A robot's screen stands on an aluminium mast channel that is open at the back for cables. This piece covers the channel's rear half.

- Datum: the mast's centre at deck level; y forward, z up.
- Channel: 144 wide, 54 deep, corners R4.5, 630 tall.
- M3 threads in each side of the channel at y −13, z 55, 225 and 400.
- A front shell covers the rest and ends at y −5.75.
- Above z 630 follows a screen housing of 150 × 60, corners R7; the surfaces should run on flush.
- A service hatch 54 × 200, corners R8, is screwed to the channel's back, its middle at z 518. It must lie flush and come off alone.
- The shell carries no load but hands and knocks. Indoors, white, no screw heads standing proud.
- Quantity: 100 a year.

The shape is a plain U with one constant section, so it needs no forming tool. It is routed from 3 mm ABS sheet and bent hot over a simple form. A laser would melt and brown the white edges, which show at the seam and round the hatch, and ABS gives off hydrogen cyanide under it. That thickness fills the step between the 144 × 54 channel and the 150 × 60 housing above, so the outside runs on flush.

The two bends have a 4 mm inside radius, which gives the housing's R7 outside. The side walls end at y −6.25, leaving a 0.5 mm seam to the front shell.

Six countersunk M3 screws go in from the sides, three in each wall. Their seats are 1.7 mm deep, which leaves 1.3 mm of plastic under the heads. The back stays free of screws.

The opening for the hatch is 56 × 202 mm with R9 corners, 1 mm clear all round. It leaves an 11 mm bridge at the top, which holds the shell's end in shape.

The part in build123d (millimetres):

```python
"""Mast rear shell."""

from build123d import *

WALL = 3
MAST_W = 150
MAST_D = 60
MAST_R = 7
MAST_H = 630
MAST_SEAM_Y = -6
REAR_SHELL_SCREWS = (-13, (55, 225, 400))
MAST_HATCH = (54, 200)
MAST_HATCH_UP = 518
CLEAR = {3: 3.4, 4: 4.5, 5: 5.5, 6: 6.6, 8: 9}
HANGING = (Align.CENTER, Align.CENTER, Align.MAX)


def drill(face, spots, d, depth):
    with Locations(face), Locations(*spots):
        Cylinder(d / 2, depth, align=HANGING, mode=Mode.SUBTRACT)


def countersink(face, spots, m, depth):
    """Seat and clearance hole for ISO 10642."""
    drill(face, spots, CLEAR[m], depth)
    with Locations(face), Locations(*spots):
        Cone(CLEAR[m] / 2, 1.12 * m, 1.12 * m - CLEAR[m] / 2, align=HANGING, mode=Mode.SUBTRACT)


def rounded(plane, size, r, spots=((0, 0),)):
    with BuildSketch(plane) as sketch:
        with Locations(*spots):
            RectangleRounded(*size, r)
    return sketch.sketch


def bent(plane, path, t, radii):
    """Section of a bent sheet: one face follows the path, the metal lies to its left. Radii are the inside ones."""
    near = [Vector(p) for p in path]
    lefts = [Vector(0, 0, 1).cross(b - a).normalized() for a, b in zip(near, near[1:])]
    pairs = list(zip([lefts[0], *lefts], [*lefts, lefts[-1]]))
    far = [p + (a + b) * (t / (1 + a.dot(b))) for p, (a, b) in zip(near, pairs)]
    with BuildSketch(plane) as sketch:
        Polygon(*near, *far[::-1], align=None)
        for k, r in enumerate(radii, 1):
            inside, outside = (far, near) if pairs[k][0].cross(pairs[k][1]).Z > 0 else (near, far)
            fillet(sketch.vertices().sort_by_distance(inside[k])[0], r)
            fillet(sketch.vertices().sort_by_distance(outside[k])[0], r + t)
    return sketch.sketch


def mast_side(way, inset=0):
    """A side face of the mast: its x is forward on the right side and backward on the left, its y is up."""
    return Plane((way * (MAST_W / 2 - inset), 0, 0), (0, way, 0), (way, 0, 0))


def mast_screws(way, row):
    return [(way * row[0], z) for z in row[1]]


MAST_BACK = Plane.XZ.offset(MAST_D / 2)


def mast_shell(way, row):
    x, y, seam = way * MAST_W / 2, way * MAST_D / 2, MAST_SEAM_Y + way * 0.25
    extrude(bent(Plane.XY, [(x, seam), (x, y), (-x, y), (-x, seam)], WALL, (MAST_R - WALL,) * 2), MAST_H)
    for side in (1, -1):
        countersink(mast_side(side), mast_screws(side, row), 3, WALL)


with BuildPart() as shell:
    mast_shell(-1, REAR_SHELL_SCREWS)
    extrude(rounded(MAST_BACK, (MAST_HATCH[0] + 2, MAST_HATCH[1] + 2), 9, [(0, MAST_HATCH_UP)]), -WALL, mode=Mode.SUBTRACT)

result = shell.part
```
